In a motorised finger, a sliding nut closes the knuckle through this link. It turns on two 2 mm pins 26.5 mm apart: one in the nut, in a slot 2.2 mm wide with 2.5 mm of room behind the pin's centre, and one in the finger, in a slot 2.6 mm wide with 2.6 mm of room round the pin's centre. The finger swings through 90 degrees about the link. At worst a push on the nearly straight fingertip pulls the link with 200 N. The hand is used dry and indoors, and 80 links a year are needed.

A pull between two pins in narrow slots calls for a flat strip. The nut's slot sets the thickness at 2 mm, with 0.1 mm free on each side, and I laser-cut it from stainless 304 and drill the eyes to 2.1 mm so that they turn on the pins.

The tighter end is the nut, where 2.5 mm is free behind the pin. An eye radius of 2.2 mm clears that by 0.3 mm and suits the finger's end too, so both ends are alike and the link can't go in the wrong way round.

Beside each hole remain 4.4 - 2.1 = 2.3 mm of width, and 200 N / (2.3 x 2 mm) = 43 MPa, low for this steel. The shank between the eyes is only 3.2 mm wide. At 6.4 mm² it is still stronger than the eyes, so the waist costs no strength. Fillets of 2.5 mm lead into it.

The part in CadQuery (millimetres):

```python
"""Pull link."""

import math
import cadquery as cq

PIN_FREE = 2.1
SHEET = 2  # the link's thickness
COUPLER_HALF = 1.6
LINK_LENGTH = 26.5
LINK_EYE_R = 2.2

length = LINK_LENGTH
eye_r = LINK_EYE_R

neck = 2.5
side = COUPLER_HALF + neck
start = math.sqrt((eye_r + neck) ** 2 - side**2) + 0.6

# The short straight between eye and neck touches both circles
angle = math.atan2(side, start) + math.acos((eye_r + neck) / math.hypot(start, side))
eye_x, eye_y = eye_r * math.cos(angle), eye_r * math.sin(angle)
neck_x, neck_y = start - neck * math.cos(angle), side - neck * math.sin(angle)

result = (
    cq.Workplane("XY")
    .moveTo(eye_x, eye_y)
    .threePointArc((-eye_r, 0), (eye_x, -eye_y))
    .lineTo(neck_x, -neck_y)
    .tangentArcPoint((start, -COUPLER_HALF), relative=False)
    .lineTo(length - start, -COUPLER_HALF)
    .tangentArcPoint((length - neck_x, -neck_y), relative=False)
    .lineTo(length - eye_x, -eye_y)
    .threePointArc((length + eye_r, 0), (length - eye_x, eye_y))
    .lineTo(length - neck_x, neck_y)
    .tangentArcPoint((length - start, COUPLER_HALF), relative=False)
    .lineTo(start, COUPLER_HALF)
    .tangentArcPoint((neck_x, neck_y), relative=False)
    .close()
    .pushPoints([(0, 0), (length, 0)])
    .circle(PIN_FREE / 2)
    .extrude(SHEET)
)
```
